- Tightens a plug's cable gland, by hand first and then with a wrench to 20 Nm.
- Datum: the rear end of the body's thread; positive outwards along the cable.
- Body: M78 × 3 outside thread from -18 to 0 mm, then a chamfer falling to radius 36.6 mm at +4 mm. Ahead of the thread, from -22 to -52 mm, the body stays within radius 36.2 mm.
- Inside it stands a ring of plastic fingers. Their heels lie at radius 33 mm, +22.5 mm, with the tips 6 mm further out. The nut must push the heels in by up to 7.5 mm a side, and then stop on the body.
- Cable through the middle: up to 49 mm.
- A 200 N pull on the cable reaches the nut through the fingers. The setting must hold by friction.
- Exposed to rain, sun and drops at -25 to +40 °C.
- 20,000 a year.

The nut turns a few turns of the hand into 7.5 mm of closure. Its inside cone has a slope of 0.6, so that takes 12.5 mm of travel, 4.2 turns of the 3 mm pitch. When the cone first touches the heels, its wide end is 12.5 mm behind the body's thread. It then lands on the body's chamfer, which has the same slope. All 18 mm of the body's thread are engaged at both ends of the travel.

The cone ends in a 50 mm entry, which clears the thickest cable by 0.5 mm a side.

PA6 takes knocks and does not rust. Sun makes the plain grade brittle, so this is a light-stabilised one. The inside thread is moulded on an unscrewing core, quicker at this volume than cutting it afterwards.

Outside, six pads form a hexagon about 83 mm across flats for the wrench, with fluted corners for the fingers. Twelve fins, about 2.5 mm thick, carry the grip to the rear without a thick wall.

The model, in CadQuery:

```python
"""Gland nut.

z = 0 is the nut's front end, and z points outwards along the cable. The rear end of the body's thread
lies at z = 38 when the cone first touches the heels, and at z = 50.5 when the nut stops on the body.
"""

import math

import cadquery as cq

TAPER = 0.6  # degrees of draft
THREAD_R = 39
ENTRY_R = 25
CONE_Z = 50.5
CONE_SLOPE = 0.6
CONE_END = CONE_Z + (THREAD_R - ENTRY_R) / CONE_SLOPE
NUT_RIM_R, NUT_RIM_Z, NUT_R, NUT_L, PAD_END, CAP_END, FLUTE_W = 44.5, 1.5, 41.3, 75, 29, 58, 12
FINS, FIN_T, FIN_BEVEL = 12, 2.8, 3.5


def revolved(*points):
    """A closed (radius, z) outline turned about z."""
    return cq.Workplane("XZ").polyline(points).close().revolve()


def drafted(sketch, z, length):
    """The sketch drawn out along z, with draft on its sides."""
    return cq.Workplane("XY", origin=(0, 0, z)).placeSketch(sketch).extrude(length, taper=TAPER)


# Rim and cap
nut = revolved(
    (0, 0), (NUT_RIM_R - 2.5, 0), (NUT_RIM_R, NUT_RIM_Z), (NUT_RIM_R - 0.05, 4), (NUT_R + 0.1, 4),
    (NUT_R - 0.45, CAP_END), (ENTRY_R + 3.5, NUT_L - 2), (ENTRY_R + 3.4, NUT_L), (0, NUT_L),
)
nut = nut.edges(cq.selectors.NearestToPointSelector((0, 0, CAP_END))).fillet(5)

# Six grip pads: a hexagon with fluted corners
# Each pad reaches past the middle of the flutes beside it, so that neighbours overlap
floor_r = NUT_R + 0.4
floor_half = FLUTE_W / 2 - 4 / math.tan(math.radians(70))
c, s = math.cos(math.radians(30)), math.sin(math.radians(30))
flute = [(floor_r, -3), (floor_r, floor_half), (floor_r + 4, FLUTE_W / 2)]
side = [(u * c + v * s, u * s - v * c) for u, v in flute]
pad_points = side + [(x, -y) for x, y in reversed(side)]
pad_sketch = (
    cq.Sketch()
    .polygon(pad_points + pad_points[:1])
    .rect(2 * (NUT_R + 0.2), 100, mode="i")
    .circle(NUT_RIM_R - 0.4, mode="i")
    .vertices()
    .fillet(0.6)
    .reset()
)
pad = drafted(pad_sketch, 3, PAD_END - 3)
for i in range(6):
    nut = nut.union(pad.rotate((0, 0, 0), (0, 0, 1), 30 + 60 * i))

# Bevelled fins
fin_sketch = cq.Sketch().rect(14, FIN_T).vertices().fillet(1).reset()
fin = drafted(fin_sketch, CONE_Z, NUT_L - CONE_Z).translate((NUT_R - 7.5, 0, 0))
for i in range(FINS):
    nut = nut.union(fin.rotate((0, 0, 0), (0, 0, 1), (180 + 360 * i) / FINS))
nut = nut.cut(revolved((NUT_R, NUT_L - FIN_BEVEL), (NUT_R, NUT_L), (NUT_R - FIN_BEVEL, NUT_L)))

# Thread, cone and cable entry
nut = nut.cut(
    revolved(
        (0, 0), (THREAD_R + 0.4, 0), (THREAD_R, 3), (THREAD_R, CONE_Z),
        (ENTRY_R, CONE_END), (ENTRY_R + 0.5, NUT_L), (0, NUT_L),
    )
)

result = nut
```
